In a breaker's toggle mechanism, a latched lever carries two links, one on each face. This pin joins the three.

- Lever: 2 mm thick, hardened, with a 4.15 mm hole. It must turn freely on the pin.
- Links: 1.5 mm steel with 3.1 mm holes, their inner faces 2.3 mm apart. Both must stay fixed to the pin and square to it.
- Load: 185 N from the links to the lever, across the pin.
- Coil springs sweep past on both sides, 4.5 mm from the lever's middle plane.
- Life: 10,000 operations, greased, in air at 40 °C.
- Quantity: 60,000 a year.

The risk in this joint is that fixing the links also clamps the lever. A shoulder prevents it: the middle of the pin is 4 mm across and 2.3 mm long, and the links are riveted tight against its ends. The 2 mm lever keeps 0.15 mm on each side as long as the riveting does not squash the shoulder itself. The shoulder is as soft as the tenons, and its 12.6 mm² carries the whole riveting force. A 4.5 mm head pressed in one stroke spreads over 15.9 mm² of the same steel: that force would shorten the shoulder and swell it into the lever's hole, where it has only 0.075 mm all round. So the heads are formed by orbital riveting, which takes a fraction of the force, and the lever must still swing freely afterwards.

The tenons are 3 mm across. Riveted over, their heads are 4.5 mm wide and 0.8 mm high. They end 3.45 mm from the middle plane, about 1 mm short of the springs.

The pin is cold headed from 23MnB4 and zinc plated. It is not hardened, as the tenons have to spread. It can stay soft because the load is small: each tenon carries 92 N, or 92 / 7.07 = 13 MPa in shear.

The part in CadQuery (millimetres):

```python
"""Link pin."""

import cadquery as cq

SHEET = 1.5
PIN_D = 3
SPACER_D = 4
RIVET_HEAD_D = 4.5
RIVET_HEAD_H = 0.8
UPPER_LINK_X = 1.9


def rivet_head(z, way, riveted):
    """The end of a tenon, before or after it is riveted over."""
    d = RIVET_HEAD_D if riveted else PIN_D
    height = RIVET_HEAD_H * (RIVET_HEAD_D / d) ** 2
    return cq.Workplane("XY", origin=(0, 0, z)).circle(d / 2).extrude(way * height)


riveted = True
length = 2 * UPPER_LINK_X - SHEET

pin = (
    cq.Workplane("XY")
    .circle(SPACER_D / 2)
    .extrude(length / 2, both=True)
    .circle(PIN_D / 2)
    .extrude(length / 2 + SHEET, both=True)
)
for way in (-1, 1):
    pin = pin.union(rivet_head(way * (length / 2 + SHEET), way, riveted))

result = pin
```
